One side of a rack for laboratory plates; all shelves are located from it. Heights are from its foot, y from its middle toward the back.

- Foot: M5 screws come up 10 mm at y = ±29. Two 4 × 16 mm dowels at y = ±20 must stay in it and stand 7 mm out.
- Fifteen shelves butt on the inner face, with M2.5 threads in their edges at y = −10 and 22, at 18.5 mm and every 27.5 mm above. Each pivots about its front screw by 1° for levelling. Screw heads stay inside the outer face.
- Eight sheet shelves are screwed to the inner face with M4 at y = −13 and 25, at 430 mm and every 25 mm up to 605 mm. The screws reach 6 mm in.
- Shelf screws load it with up to 270 N each.
- 6 N sideways at 615 mm: 0.5 mm at most.
- Mass under 1.6 kg.
- 100 a year.

Stiffness and mass pull against each other here. A solid 15 × 73 × 615 mm bar of aluminium 6061-T6 weighs 1.8 kg. Four windows of 18 × 125 mm bring it to about 1.4 kg, and the sway stays at 6 × 615³/(3 × 69 000 × 15 470) = 0.44 mm.

The windows lie between the two rows of shelf screws, 4.5 mm from their counterbores. The counterbores are 8 mm deep, so the heads are well inside and 7 mm of metal is clamped. The front holes are round, 2.7 mm, and fix each shelf. The rear ones are 1.5 mm taller than wide, which allows more than 1° of levelling.

The sheet shelves get blind M4 threads, 8 mm deep. The foot has M5 threads 12 mm deep, and 3.98 mm reamed holes 9 mm deep that hold the dowels by a press fit.

It is milled from flat bar, so the window corners have 6 mm radii. The outer long edges are broken by 0.5 mm.

The model, in FreeCAD:

```python
"""Left upright."""

import FreeCAD as App
import Part
from FreeCAD import Vector

UPRIGHT_T, UPRIGHT_W, UPRIGHT_H = 15, 73, 615
EDGE = 0.5
WINDOWS, WINDOW_W, WINDOW_L, WINDOW_R, WINDOW_Y = 4, 18, 125, 6, 6
BRIDGE = 23
WINDOW_PITCH = WINDOW_L + BRIDGE
SCREW_SPAN = 32
FRONT_Y, REAR_Y = WINDOW_Y - SCREW_SPAN / 2, WINDOW_Y + SCREW_SPAN / 2
NEST_CBORE, OBLONG = 5, 1.5  # a nest pivots on its front screws, and is levelled in the oblong rear holes
NEST_CLEAR, OBLONG_W, NEST_CBORE_DEPTH = 2.7, 2.9, 8
HANG_Z = 596  # hole to hang it by
FOOT_SPAN = 58
DOWEL_SPAN = 40
DOWEL_DEPTH = 9
DOWEL_PRESS, DOWEL_PILOT = 3.98, 3.8
REAM_ROOM = 2  # drilled beyond the reamer's end
FLANGE_TAP = (4, 0.7, 8, 10)
FOOT_TAP = (5, 0.8, 12, 14.5)
NESTS, NEST_PITCH, FIRST_NEST_Z = 15, 27.5, 18.5
NEST_ZS = [FIRST_NEST_Z + i * NEST_PITCH for i in range(NESTS)]  # middle of each shelf
LID_SHELVES = 8
LID_PITCH = 25
LID_TOP_Z = UPRIGHT_H - 2
LID_ZS = [LID_TOP_Z - i * LID_PITCH for i in reversed(range(LID_SHELVES))]  # top of each shelf
FLANGE_SCREW_SPAN = 38
FLANGE_SCREW_YS = [WINDOW_Y + s * FLANGE_SCREW_SPAN / 2 for s in (-1, 1)]
FLANGE_SCREW_DROP = 8

X, Z = Vector(1, 0, 0), Vector(0, 0, 1)


def stepped_hole(position, direction, r, mouth_r, mouth_depth, depth):
    mouth = Part.makeCylinder(mouth_r, mouth_depth, position, direction)
    return mouth.fuse(Part.makeCylinder(r, depth, position, direction))


def tapped_hole(position, direction, thread, pitch, thread_depth, drill_depth):
    return stepped_hole(position, direction, (thread - pitch) / 2, thread / 2, thread_depth, drill_depth)


def reamed_hole(position, direction, d, pilot, depth):
    return stepped_hole(position, direction, pilot / 2, d / 2, depth, depth + REAM_ROOM)


def oblong_hole(position, width, depth):
    """Upright slot, from position along x by depth."""
    r, h = width / 2, OBLONG / 2

    def at(y, z):
        return position + Vector(0, y, z)

    outline = Part.Wire([
        Part.Arc(at(r, h), at(0, h + r), at(-r, h)).toShape(),
        Part.LineSegment(at(-r, h), at(-r, -h)).toShape(),
        Part.Arc(at(-r, -h), at(0, -h - r), at(r, -h)).toShape(),
        Part.LineSegment(at(r, -h), at(r, h)).toShape(),
    ])
    return Part.Face(outline).extrude(X * depth)


def make_window(z):
    window = Part.makeBox(2 * UPRIGHT_T, WINDOW_W, WINDOW_L,
                          Vector(-UPRIGHT_T, WINDOW_Y - WINDOW_W / 2, z - WINDOW_L / 2))
    corners = [e for e in window.Edges if e.BoundBox.XLength > UPRIGHT_T]
    return window.makeFillet(WINDOW_R, corners)


def make_upright(side):
    """What both uprights share; the outer face looks along side * x."""
    outer = side * UPRIGHT_T / 2
    upright = Part.makeBox(UPRIGHT_T, UPRIGHT_W, UPRIGHT_H, Vector(-UPRIGHT_T / 2, -UPRIGHT_W / 2, 0))
    outer_edges = [e for e in upright.Edges
                   if e.BoundBox.ZLength > UPRIGHT_H / 2 and abs(e.CenterOfMass.x - outer) < 0.001]
    upright = upright.makeChamfer(EDGE, outer_edges)

    through = [make_window(UPRIGHT_H / 2 + (i - (WINDOWS - 1) / 2) * WINDOW_PITCH) for i in range(WINDOWS)]
    for z in NEST_ZS:
        through.append(Part.makeCylinder(NEST_CLEAR / 2, 2 * UPRIGHT_T, Vector(-UPRIGHT_T, FRONT_Y, z), X))
        through.append(oblong_hole(Vector(-UPRIGHT_T, REAR_Y, z), OBLONG_W, 2 * UPRIGHT_T))
    through.append(oblong_hole(Vector(-UPRIGHT_T, REAR_Y, HANG_Z), NEST_CBORE, 2 * UPRIGHT_T))
    upright = upright.cut(through)

    counterbores = []
    for z in NEST_ZS:
        counterbores.append(Part.makeCylinder(NEST_CBORE / 2, NEST_CBORE_DEPTH, Vector(outer, FRONT_Y, z), X * -side))
        counterbores.append(oblong_hole(Vector(outer, REAR_Y, z), NEST_CBORE, -side * NEST_CBORE_DEPTH))
    upright = upright.cut(counterbores)

    return upright.cut([tapped_hole(Vector(0, s * FOOT_SPAN / 2, 0), Z, *FOOT_TAP) for s in (-1, 1)])


upright = make_upright(-1)
holes = [tapped_hole(Vector(UPRIGHT_T / 2, y, z - FLANGE_SCREW_DROP), -X, *FLANGE_TAP)
         for z in LID_ZS for y in FLANGE_SCREW_YS]
holes += [reamed_hole(Vector(0, s * DOWEL_SPAN / 2, 0), Z, DOWEL_PRESS, DOWEL_PILOT, DOWEL_DEPTH) for s in (-1, 1)]

result = upright.cut(holes).removeSplitter()
Part.show(result)
```
